This plate tops a welded stand and carries a robot. Origin: middle of its upper face.

- Above: four 5 mm pads, 96 × 180 mm, are welded on, centred 444 mm out on the diagonals, which here are the lines at 45° to the plate's sides.
- Eight M24 bolts come through the pads, 455 mm out and 7.5° either side of each diagonal. They reach 24 mm into the plate and pull with up to 21 kN each.
- Two 16 mm locating pins, 440 mm out on one diagonal, enter 17 mm.
- An M8 earth stud stands at (500, 260); it enters 10 mm and rises 25 mm.
- Below, all welded on: legs of 141 × 140 mm at (±468, ±360); beams 120 mm wide along y = ±360 and 100 mm wide along x = ±478.
- Each pad presses with up to 47 kN.
- Bolts and pins must fit the robot's machined foot once the stand is finished.
- 500 a year.

Thread depth sets the thickness. At 25 mm, the M24 bolts engage over their full 24 mm, one diameter, and need no nuts in the closed corners below. A pull of 21 kN is only 60 MPa in the bolt.

The outline of 1,110 × 900 mm stands 16 mm and 20 mm beyond the legs, which leaves a ledge for their welds. Bending is small, as each pad's centre lies only about 10 mm from the inner wall of a beam.

I have the outline cut by laser from S235. The eight threads, the two reamed pin holes and the earth thread wait until the stand is welded, because weld shrinkage would pull them out of place. They are then made in a jig, in line with the pads. The pin holes go right through the plate.

The model, in FreeCAD:

```python
"""Top plate. Here z = 0 is its lower face; the brief's origin, in the upper face, lies at z = 25."""

import math
import FreeCAD as App
import Part
from FreeCAD import Vector

BOLT_R, BOLT_ANGLE = 455, 7.5
PIN_R, PIN_D = 440, 16
PEDESTAL = (500, 260)
LENGTH, WIDTH, TOP = 1110, 900, 25


def polar(r, angle, centre=(0, 0)):
    return centre[0] + r * math.cos(math.radians(angle)), centre[1] + r * math.sin(math.radians(angle))


def circle(r, count, start=0):
    return [polar(r, start + 360 * k / count) for k in range(count)]


PITCH = {8: 1.25, 24: 3}
POINT = math.tan(math.radians(31)) / 2  # length of a 118 degree drill's point, in diameters


def holes(points, d, depth):
    return [Part.makeCylinder(d / 2, depth, Vector(x, y, TOP - depth)) for x, y in points]


def tapped(points, m, thread):
    d, depth = m - PITCH[m], thread + 2 * PITCH[m]
    tip = POINT * d
    points_of_drill = [Part.makeCone(0, d / 2, tip, Vector(x, y, TOP - depth - tip)) for x, y in points]
    return holes(points, m, thread) + holes(points, d, depth) + points_of_drill


BASE_BOLTS = [polar(BOLT_R, a + b) for a in (45, 135, 225, 315) for b in (-BOLT_ANGLE, BOLT_ANGLE)]
BASE_PINS = circle(PIN_R, 2, 45)

blank = Part.makeBox(LENGTH, WIDTH, TOP, Vector(-LENGTH / 2, -WIDTH / 2, 0))
blank = blank.makeFillet(10, [e for e in blank.Edges if abs(e.BoundBox.ZLength - TOP) < 0.01])

# The M24 threads run right through the plate
cuts = holes(BASE_BOLTS, 24, TOP + 6) + holes(BASE_PINS, PIN_D, TOP + 4) + tapped([PEDESTAL], 8, 13)

result = blank.cut(cuts).removeSplitter()
Part.show(result)
```
